Two identical stepper motors drive a camera's pan and tilt, and each needs a bracket to a plastic shell. One bracket should do for both: 200,000 a year.

Datum: shaft axis as z, with z 0 on the face of the motor's ears and the shaft pointing +z. The can is 24 mm across, centred at y 6.5 and 19 mm deep below z 0. The ears are 0.8 mm thick, with 4.2 mm holes at x ±15.5, y 6.5. A wire cover 14.2 mm wide leaves the can toward +y, so that side must stay open.

The shell offers two 4.3 mm bosses, bored for 2 mm screws, pointing -y at x ±15.5, z -11.2, with their ends at y 9.5.

The shaft must stand within 0.15 mm of its place, because a separate bearing shares its line. The motor gives 49 N·mm at most and weighs 30 g, but a hand on the head can force the tilt gears back with up to 1 N·m. Indoors; the motor warms only while moving.

Forces are small: even 1 N·m over ears 31 mm apart is 32 N each. Position is the real task, and screws in clearance holes would not hold 0.15 mm.

So spigots do the locating. Behind each ear stands a 6.6 mm boss whose 4.1 mm spigot fills the ear's hole with 0.05 mm a side. It stops 0.1 mm short of the ear's face, so the screw's head clamps the ear and not the plastic. At the other end each foot has a 4.4 mm seat, and the shell's boss enters it by 0.8 mm with 0.05 mm a side. Straight sideways, that makes 0.1.

The plays also let things turn, though. The foot seats lie 11.2 mm behind the ears' face and 15.5 mm either side of the shaft, so their play gives 0.05 × √(1 + (11.2/15.5)²) = 0.062 mm at that face; the ears' holes, 6.5 mm off the shaft, add 0.05 × √(1 + (6.5/15.5)²) = 0.054 mm. Together that is 0.12 mm, inside the 0.15. Seats of 4.5 mm, 0.1 mm a side, would just make the 0.15 straight sideways, but with the turning the shaft could miss its place by 0.123 + 0.054 = 0.18 mm, 0.03 too much.

A saddle, 2.2 mm thick and 6 mm high, runs round the half of the can away from the wire cover and joins the two sides into one stiff piece.

ABS is strong enough and moulds accurately. The mould opens along the motor's axis, and one slide forms both foot holes. The shape is symmetrical about x = 0, and nothing in it depends on which axis it serves.

CAD program (build123d, mm):

```python
"""Motor mount. A saddle round the can, with two feet, and behind each ear a boss whose spigot fills the ear's hole; both axes use it."""

from math import radians, tan
from build123d import *

BOSS_DRAFT = 0.7
FINE_DRAFT = 0.55
PLAY = 0.1  # by which a spigot stops short of the ear's face
SLIP = 0.1  # on the diameter of a seat that is pushed on by hand
LEAD_IN = 0.3
PILOT_DRAFT = 0.6
CLEAR_D = 2.3
BOSS_D = 4.3
SPIGOT = 0.8  # how far the shell's boss reaches into the foot
CAN_D = 24
CAN_OFFSET = 6.5
MOTOR_EAR_PITCH = 31
MOTOR_EAR_T = 0.8
MOTOR_EAR_HOLE = 4.2
MOUNT_BOSS_D, MOUNT_BOSS_H, MOUNT_PILOT_D = 6.6, 7, 2.4
MOUNT_FOOT_Y, MOUNT_FOOT_T, MOUNT_FOOT_Z = 10.3, 3, -11.2
SADDLE_T, SADDLE_H = 2.2, 6
Y = Vector(0, 1, 0)
Z = Vector(0, 0, 1)
FAR = 60


def peg(start, way, d, length, draft=0.0):
    """A peg or core pin that is d across at its start, and widens by the draft."""
    plane = Plane(start, z_dir=way)
    if draft:
        return Solid.make_cone(d / 2, d / 2 + length * tan(radians(draft)), length, plane)
    return Solid.make_cylinder(d / 2, length, plane)


def turned(profile, axis, through=(0, 0, 0)):
    """A profile of (distance along the axis, radius), revolved about that axis."""
    across = Z if abs(axis.Z) < 0.5 else Y
    corners = [Vector(through) + axis * along + across * r for along, r in profile]
    return Solid.revolve(Face(Wire.make_polygon(corners)), 360, Axis(through, axis))


def foot_hole(face, way):
    """The screw's hole in a bracket's foot, and the square-bottomed seat that the shell's boss enters."""
    floor, r = -SPIGOT, (BOSS_D + SLIP) / 2
    return turned([(1, 0), (1, r + LEAD_IN), (0.15, r + LEAD_IN), (-LEAD_IN, r), (floor, r), (floor, CLEAR_D / 2),
                   (-MOUNT_FOOT_T - 0.5, CLEAR_D / 2), (-MOUNT_FOOT_T - 0.5, 0)], way, face)


def both_hands(point):
    return [(hand * point[0], point[1]) for hand in (-1, 1)]


def motor_ears():
    return both_hands((MOTOR_EAR_PITCH / 2, CAN_OFFSET))


def mount_holes():
    return [foot_hole((x, MOUNT_FOOT_Y, MOUNT_FOOT_Z), Y) for x, _ in motor_ears()]


top, r = Plane.XY.offset(-MOTOR_EAR_T), (MOTOR_EAR_HOLE - SLIP) / 2
with BuildPart() as mount:
    with BuildSketch(top):
        with Locations((0, CAN_OFFSET)):
            Circle(CAN_D / 2 + 0.2 + SADDLE_T)
            Circle(CAN_D / 2 + 0.2, mode=Mode.SUBTRACT)
            Rectangle(FAR, FAR, align=(Align.CENTER, Align.MIN), mode=Mode.SUBTRACT)
    extrude(amount=-SADDLE_H, taper=BOSS_DRAFT)
    add([peg((x, y, -MOTOR_EAR_T), -Z, MOUNT_BOSS_D, MOUNT_BOSS_H, -BOSS_DRAFT) for x, y in motor_ears()])
    with BuildSketch(top):
        with Locations([(x, MOUNT_FOOT_Y + 0.1) for x, _ in motor_ears()]):
            Rectangle(MOUNT_BOSS_D, MOUNT_FOOT_T + 0.2, align=(Align.CENTER, Align.MAX))
    extrude(amount=MOUNT_FOOT_Z + MOTOR_EAR_T - MOUNT_BOSS_D / 2, taper=FINE_DRAFT)
    add([turned([(-MOTOR_EAR_T, 0), (-MOTOR_EAR_T, r), (-LEAD_IN, r), (-PLAY, r - 0.2), (-PLAY, 0)], Z, (x, y, 0)) for x, y in motor_ears()])
    add([peg((x, y, 0), -Z, MOUNT_PILOT_D, MOUNT_BOSS_H + 1, -PILOT_DRAFT) for x, y in motor_ears()], mode=Mode.SUBTRACT)
    add(mount_holes(), mode=Mode.SUBTRACT)

result = mount.part
```
